Plush toys for small children need eyes and a nose that cannot be pulled off. This part holds each of them from behind the cloth. Datum: the cloth's back face, with distances measured away from it.

- Stem: ABS, 5 mm across, hollow, reaching 5.8 mm behind the cloth. A hot tool then spreads its end into a head 7 mm across and 1.3 mm thick.
- Spreading that head uses up 2.8 mm of the stem's length.
- Cloth: 1.2 mm backing with a 5.2 mm hole.
- Pull on the eye or nose: 90 N along the stem.
- Soft stuffing lies behind it.
- Three in each toy, 900,000 a year.

The stem's end is formed hot against this washer, so the washer must not soften with it. PA6 melts far above the temperature at which ABS softens, and it is tough.

The stem gives up 2.8 mm to its head, which leaves 3 mm for the washer's height. A flange 12 mm across lies on the cloth and overlaps the hole by 3.4 mm all round, so the cloth cannot slip through. It is 1.2 mm thick at the rim and 1.6 mm at the hub. The hub is 7.8 mm across at its end, enough to back the whole 7 mm head. Under 90 N the head bears on it with 90 / 17 = 5.3 MPa.

The bore is 5.25 mm and slides over the stem by hand. A 0.5 mm lead-in on the cloth side helps to find the stem behind the pile. The shape draws straight from a simple mould with many cavities, which suits 900,000 a year.

CAD program (build123d, mm):

```python
"""Lock washer. The cloth's back face is at z = 0, and the washer stands away from it toward -z."""

from math import copysign, radians, tan
from build123d import *

PLAY = 0.25
STEM_D = 5
LOCK_D = 12
LOCK_H = 3


def bore(at, d, mouth, end, lead=0.3, draft=0):
    """A hole along z, d across at its end, with a lead-in at its mouth."""
    wide = d / 2 + abs(end - mouth) * tan(radians(draft))
    return turned([(0, mouth), (wide + lead, mouth), (wide, mouth + copysign(lead, end - mouth)), (d / 2, end), (0, end)]).moved(Pos(*at))


def turned(profile):
    """A profile (radius, z), revolved about z."""
    with BuildPart() as part:
        with BuildSketch(Plane.XZ):
            Polygon(*profile, align=None)
        revolve(axis=Axis.Z)
    return part.part


def cut(*tools):
    for tool in tools:
        add(tool, mode=Mode.SUBTRACT)


ORIGIN = (0, 0)

with BuildPart() as part:
    add(turned([(0, 0), (LOCK_D / 2, 0), (LOCK_D / 2, -1.2), (STEM_D / 2 + 1.8, -1.6), (STEM_D / 2 + 1.4, -LOCK_H), (0, -LOCK_H)]))
    cut(bore(ORIGIN, STEM_D + PLAY, 0, -LOCK_H, 0.5))

result = part.part
```
